A laser scanner, 100 mm in diameter, stands at the top of a cleaning robot on four spacers, and this part hides the spacers and keeps splashes and fingers out from below. It sits on the rim of a plastic cup, a ring of 118 mm outside diameter with a 2.5 mm wall, broken on two opposite sides by a notch 29 mm wide, through which a leg of the scanner's support passes. Measured up from that rim, the scanner's base is at 26 mm, and only its lowest 20 mm may be covered. The part carries no load but knocks in handling, is seen by the public, and goes on 1,000 robots a year.

It is a visible round shell with no load, needed 1,000 times a year, so it is injection moulded in black ABS. Nothing in it needs a slide: the core leaves through the open bottom, and the top hole is closed off between core and cavity.

At the bottom it is 118 mm across with a 2.5 mm wall, so it meets the cup's rim flush and can be glued to it between the two notches. It narrows by 1.2 mm per side over its height, which is the draft. A 6 mm radius rounds it into the top.

It is 43 mm high and so covers the scanner's lowest 17 mm, inside the limit. The top hole is 100.6 mm, which leaves 0.3 mm round the scanner: it slips over, and little water gets in.

The model, in FreeCAD:

```python
"""Lidar collar."""

import FreeCAD as App
import Part
from FreeCAD import Vector

ARCH_TOP = 944
CUP_D = 118
COLLAR_TOP = 987
LIDAR_D = 100


def turned(bottom_radius, top_radius, top, corner_radius):
    """A solid of revolution about z, from z = 0 to top, with a round top corner."""
    cone = Part.makeCone(bottom_radius, top_radius, top)
    rim = [e for e in cone.Edges if abs(e.CenterOfMass.z - top) < 1e-3]
    return cone.makeFillet(corner_radius, rim)


height, wall = COLLAR_TOP - ARCH_TOP, 2.5
body = turned(CUP_D / 2, CUP_D / 2 - 1.2, height, 6)
cavity = turned(CUP_D / 2 - wall, CUP_D / 2 - 1.1 - wall, height - wall, 3.5)
collar = body.cut(cavity)
collar = collar.cut(Part.makeCylinder((LIDAR_D + 0.6) / 2, height))

result = collar.removeSplitter()
Part.show(result)
```
